A portable welding robot stands on four switchable magnets. This part joins the magnets to the robot's foot. Datum: the robot's vertical axis, angles from x.

- Magnets: 80 mm across, centres on a 330 mm circle at 45°, 135°, 225° and 315°. Each flat top has four M6 threads, 10 mm deep, on a 52 mm circle at 45° to the radial line.
- A 28 mm spindle rises from the middle of each magnet and turns.
- The switching handles sweep 29 mm above the magnets' tops.
- Foot: 190 mm sole, standing on top. Four M8 bolts come from above on a 170 mm circle at 45°, 135°, 225° and 315°; two 8 mm pins sit on the same circle at 90° and 270°.
- Load: 459 N m tipping in any direction, 459 N m about the vertical.
- Carried by hand; spatter, dust and damp.
- 300 a year.

The load goes from a central foot to four points, so the plate is a 210 mm hub with four 80 mm wide arms and no metal between them. Fillets of 60 mm blend arms and hub.

Tipping along a diagonal loads one magnet with 459 / 0.33 = 1,390 N. At the hub's edge, 60 mm inboard, that bends the arm with 83 N m. At 12 mm thick the stress is 83,000 / 1,920 = 43 MPa, low for 6061-T6, and aluminium keeps the carried weight down. The same 12 mm gives the M8 bolts one and a half diameters of thread, so no nuts are needed underneath.

The outline and the 30 mm spindle openings are laser-cut from sheet, which needs no tooling. Milling adds the counterbores, which leave 8 mm under the M6 heads, and the threads and reamed pin holes. Powder coat protects it. The M8 threads and the pin holes are plugged meanwhile, since some 0.08 mm of coat on each wall would keep the pins out.

A 1 mm chamfer is milled round the outline, top and bottom. Left square from the laser, these edges could cut the hands that carry the robot, and the coat would wear through there first.

The part in CadQuery (millimetres):

```python
"""Base plate."""

import math
import cadquery as cq

CLEARANCE = {2: 2.4, 2.5: 2.9, 3: 3.4, 4: 4.5, 5: 5.5, 6: 6.6, 8: 9}
COUNTERBORE = {3: 6, 4: 7.6, 5: 9, 6: 11}
MAGNET_CIRCLE = 330
MAGNET_PCD = 52
SPINDLE_D = 28
PLATE_T, PLATE_HUB_D, PLATE_ARM = 12, 210, 80
PLATE_CHAMFER = 1  # round the outline, top and bottom: spares the hands and holds the coat
FOOT_PCD = 170


def polar(r, angle):
    return r * math.cos(math.radians(angle)), r * math.sin(math.radians(angle))


def circle_of(pcd, count, start=0):
    return [polar(pcd / 2, start + 360 * k / count) for k in range(count)]


MAGNETS = circle_of(MAGNET_CIRCLE, 4, 45)
MAGNET_BOLTS = [(x + dx, y + dy) for x, y in MAGNETS for dx, dy in circle_of(MAGNET_PCD, 4)]
FOOT_BOLTS, FOOT_DOWELS = circle_of(FOOT_PCD, 4, 45), circle_of(FOOT_PCD, 2, 90)

# The arms lie along x and y of this plane
ARMS = cq.Plane(origin=(0, 0, 0), xDir=(1, 1, 0), normal=(0, 0, 1))


def base_plate_blank():
    blank = cq.Workplane(ARMS).circle(PLATE_HUB_D / 2).extrude(PLATE_T)
    for turn in (0, 90):
        arm = cq.Workplane(ARMS).slot2D(MAGNET_CIRCLE + PLATE_ARM, PLATE_ARM, turn).extrude(PLATE_T)
        blank = blank.union(arm)
    return (
        blank.edges("|Z")
        .filter(lambda e: math.hypot(e.Center().x, e.Center().y) < PLATE_HUB_D / 2 + 1)
        .fillet(60)
        .faces("|Z")
        .edges()
        .chamfer(PLATE_CHAMFER)
    )


plate = (
    base_plate_blank()
    .faces(">Z")
    .workplane(origin=(0, 0, PLATE_T))
    .pushPoints(MAGNETS)
    .hole(SPINDLE_D + 2)
    .pushPoints(MAGNET_BOLTS)
    .cboreHole(CLEARANCE[6], COUNTERBORE[6], 4)
    .pushPoints(FOOT_BOLTS + FOOT_DOWELS)
    .hole(8)
)

result = plate
```
